Background: a robot's tool arm is held by friction between bronze washers on an upright pin. Disc springs and a nut on top supply the force. If the swinging arm could drag the springs round, it would loosen the nut. This part lies between springs and top washer to prevent that.

Needs, with heights from the washer's top face:
- Pin: 9.95 mm diameter.
- A 4 mm dowel stands half in the pin, with its axis 5 mm from the pin's axis, and ends at 3.4 mm.
- Washer below: 19 mm outside, 10.4 mm inside.
- Springs above: 20 mm outside; the lowest one rests on its outer rim.
- Force 1.45 kN; friction torque from the washer about 2.5 N m.
- The dowel must never touch the springs.
- 60 a year.

The dowel ends 3.4 mm up, so a 5 mm thick disc keeps it 1.6 mm away from the springs. The thickness also carries the load from the springs' 20 mm rim inward to the smaller washer.

The outside is 23 mm with 0.6 mm chamfers. This leaves a flat 21.8 mm across, so the spring's rim bears fully. The 10.1 mm bore slides freely on the pin.

A 4.1 mm notch in the bore fits over the exposed half of the dowel. The washer's 2.5 N m acts there at 5 mm radius, some 500 N on roughly 6.5 mm², or 77 MPa. On the washer the pressure averages only 8 MPa. Both suit 6061, so steel would gain nothing.

The disc is turned from bar, and the notch is cut right through.

The part in FreeCAD (millimetres):

```python
"""Pressure ring."""

import FreeCAD as App
import Part
from FreeCAD import Vector

LEAD_IN = 0.3
SPACER_T = 6
CAP_D = 23
RING_T = 5
PIN_D = 10
PIN_HOLE = 10.1
DOWEL_R = PIN_D / 2
KEYWAY_W = 4.1


def half_section(outside, inside):
    """The section of a turned piece, from lists of (diameter, z) that both rise in z."""
    points = [Vector(d / 2, 0, z) for d, z in [*outside, *reversed(inside)]]
    return Part.Face(Part.makePolygon(points + points[:1]))


def keyway(width):
    """The notch in a bore that the stop dowel lies in."""
    r = width / 2
    return Part.Face(Part.Wire([
        Part.LineSegment(Vector(r, 0, 0), Vector(r, DOWEL_R, 0)).toShape(),
        Part.Arc(Vector(r, DOWEL_R, 0), Vector(0, DOWEL_R + r, 0), Vector(-r, DOWEL_R, 0)).toShape(),
        Part.LineSegment(Vector(-r, DOWEL_R, 0), Vector(-r, 0, 0)).toShape(),
        Part.Arc(Vector(-r, 0, 0), Vector(0, -r, 0), Vector(r, 0, 0)).toShape(),
    ]))


def disc_profiles(d, t, edge):
    """Outside and inside of a disc on the post's pin."""
    return [(d - 2 * edge, 0), (d, edge), (d, t - edge), (d - 2 * edge, t)], [(PIN_HOLE + 2 * LEAD_IN, 0), (PIN_HOLE, LEAD_IN), (PIN_HOLE, t)]


RING_PROFILES = disc_profiles(CAP_D, RING_T, 0.6)

disc = half_section(*RING_PROFILES).revolve(Vector(0, 0, 0), Vector(0, 0, 1), 360)
disc = disc.cut(keyway(KEYWAY_W).extrude(Vector(0, 0, SPACER_T)))

result = disc.removeSplitter()
Part.show(result)
```
